Each wing of our flapping bird plugs into a rocking base; please design it. We would like a single piece for left and right, 60,000 a year.

Origin on the hinge axis, x outward to the wing, z along the hinge from mid-depth. The hinge is a 1 mm steel pin between fixed faces at z = ±2.4. A 1 mm cross pin, parallel to it, moves 2.6 mm up and down at x = -5 and drives the base. The connecting rod occupies z = ±0.9 there, and the other wing's base needs the far side. The wing stands level when the cross pin is 1.15 mm above the hinge.

The wing's tenon is 1.8 mm high and 1.2 mm wide, centred 2.9 mm below the hinge. Its shoulder stops at x = 8.2, its nose reaches x = 3.3, and a sprung clip on the wing hooks behind an edge at x = 4.6. A 2.6 mm crank drives the cross pin from below through a 6 mm rod. A held wing puts 6.7 N on the pin while the crank stands level, and more toward the ends of the stroke.

The drive fork sits wholly on one side of the rod, from z = 1.05 to 2.25. Turned over, the same piece serves the other wing with its fork on the free side, so one mould makes both.

Acetal suits it, because it slides on two steel pins. The hub is 4.5 mm long in a 4.8 mm gap, which keeps the wing from rocking on its pin. The fork's slot is 1.06 mm wide and open at the end. The cross pin's distance from the hinge grows from 5 to 5.64 mm over the stroke, and the fork reaches 6.2 mm. It is set 12.9° up, atan(1.15/5), so that the wing comes level where asked. A held wing loads one prong worst near the end of the stroke, where the crank pushes hardest. With the crank 45° short of its lowest point, the cross pin moves 1.25 mm per radian instead of 2.6, so it pushes with 6.7 × 2.6 / 1.25 = 13.9 N. On the prong that is 13.9 / cos 23° = 15.1 N, 0.73 mm out from the slot's inner end. A fork no wider than the hub would have a section of 1.2 × 0.87 mm there, which gives about 73 MPa; acetal yields at about 65.

So the fork widens from the hub to the slot: each prong is 1.3 mm deep at the slot's inner end and tapers to 0.5 mm at its tip. That brings the 73 MPa down to 33, and at the very end of the stroke the prong then bears about 21 N from the cross pin. There only the give of the wing limits the push, so the first birds must be tried with a wing held by its root near both ends of the stroke.

The socket has 0.03 mm of play and a flared mouth for fitting by hand. A window behind it, ending at x = 4.6, gives the clip its edge and the tenon's nose room.

CAD program (build123d, mm):

```python
"""Wing base. About its hinge, x outward. The fork lies to one side of the rod, so the same piece, turned over, serves the other wing."""

import math
from build123d import *

RUN = 0.06
SNUG = 0.03  # a seat that locates without play: motor cans, wing tenons, the tail's axle
PLAY = 0.15  # end play between faces
LEAD = 0.15  # lead-in of bores and pegs
WALL = 0.8  # plates of the chassis
PIN_D = 1
DRIVE_Z, HINGE_Y, ROD_L, THROW = -4, 5, 6, 2.6
CRANK_POSE = 36  # the crank's angle with the wing level, from +x toward +y
EYE_L = 1.8  # the rod's eye on the cross pin: with one wing caught and the crank level, 6.7 N and 11 N mm press its edge with 29 MPa
BASE_T, FORK_W, FORK_L, FORK_T, FORK_TIP = 2.6, 2.8, 6.2, 1.2, 0.5
FORK_ROOT = 1.3  # depth of a prong at the slot's inner end: 33 MPa with a wing held and the crank 45 degrees short of its lowest point
HINGE_Z = DRIVE_Z + ROD_L
FORK_X = EYE_L / 2 + PLAY
CRANK_PIN = (THROW * math.cos(math.radians(CRANK_POSE)), THROW * math.sin(math.radians(CRANK_POSE)))
ROD_LEAN = math.degrees(math.asin(CRANK_PIN[0] / ROD_L))
LIFT = CRANK_PIN[1] + ROD_L * math.cos(math.radians(ROD_LEAN)) - ROD_L  # cross pin over the hinges
FORK_TILT = math.degrees(math.atan(LIFT / HINGE_Y))
ROOT_H = 1.8
TENON_W = 1.2
TENON_L = 4.9
SOCKET_LEAD = 0.35
TENON_Y = 9.6
SOCKET_Y = 13.2
UP = (Align.CENTER, Align.CENTER, Align.MIN)


def polar(radius, angle):
    return radius * math.cos(math.radians(angle)), radius * math.sin(math.radians(angle))


def block(x, y, z, mode=Mode.ADD):
    """A box between two values of each axis."""
    with Locations((sum(x) / 2, sum(y) / 2, sum(z) / 2)):
        Box(abs(x[1] - x[0]), abs(y[1] - y[0]), abs(z[1] - z[0]), mode=mode)


def peg(at, d, z0, z1, mode=Mode.ADD):
    """An upright round peg or hole from z0 to z1."""
    with Locations((*at, (z0 + z1) / 2)):
        Cylinder(d / 2, abs(z1 - z0), mode=mode)


def lead_in(at, d, z, way):
    """The chamfer at the mouth of a bore that opens upward (1) or downward (-1)."""
    with Locations(Plane((*at, z), z_dir=(0, 0, -way))):
        Cone(d / 2 + LEAD, d / 2, LEAD, align=UP, mode=Mode.SUBTRACT)


def wing_socket():
    """The room for the wing root's tenon, with its flared mouth, about the hinge."""
    root, mouth = -ROOT_H / 2 - HINGE_Z, SOCKET_Y - HINGE_Y
    with BuildPart() as room:
        for x, flare in ((mouth - SOCKET_LEAD, 0), (mouth, 2 * SOCKET_LEAD)):
            with BuildSketch(Plane.YZ.offset(x)):
                with Locations((root, 0)):
                    Rectangle(ROOT_H + SNUG + flare, TENON_W + SNUG + flare)
        loft()
        with Locations((TENON_Y - HINGE_Y, root, 0)):
            Box(SOCKET_Y - TENON_Y, ROOT_H + SNUG, TENON_W + SNUG, align=(Align.MIN, Align.CENTER, Align.CENTER))
    return room.part


root, mouth, half = -ROOT_H / 2 - HINGE_Z, SOCKET_Y - HINGE_Y, ROOT_H / 2 + WALL
floor, hub, throat = TENON_Y - HINGE_Y, FORK_X + FORK_T, HINGE_Y - 2 * PLAY
prong = [(0, FORK_W / 2), (-throat, (PIN_D + RUN) / 2 + FORK_ROOT), (-FORK_L, (PIN_D + RUN) / 2 + FORK_TIP)]
with BuildPart() as part:
    with BuildSketch():
        Polygon(polar(FORK_W / 2, 225), (floor - 2.4, root - half), (mouth, root - half), (mouth, root + half), (floor - 1.2, root + half), polar(FORK_W / 2, 45), align=None)
    extrude(amount=BASE_T / 2, both=True)
    peg((0, 0), FORK_W, -hub, hub)
    with BuildSketch(Plane.XY.offset(FORK_X).rotated((0, 0, -FORK_TILT))):
        Polygon(*prong, *((x, -y) for x, y in prong[::-1]), align=None)
        with Locations((-FORK_L, 0)):
            SlotCenterToCenter(2 * (FORK_L - throat), PIN_D + RUN, mode=Mode.SUBTRACT)
    extrude(amount=FORK_T)
    peg((0, 0), PIN_D + RUN, -hub, hub, Mode.SUBTRACT)
    for way in (-1, 1):
        lead_in((0, 0), PIN_D + RUN, way * hub, way)
    add(wing_socket(), mode=Mode.SUBTRACT)
    # Window for the wing root's clip and the tenon's nose
    block((mouth - TENON_L - PLAY, floor), (root - (ROOT_H + SNUG) / 2, root + (ROOT_H + SNUG) / 2), (-BASE_T, BASE_T), Mode.SUBTRACT)

result = part.part
```
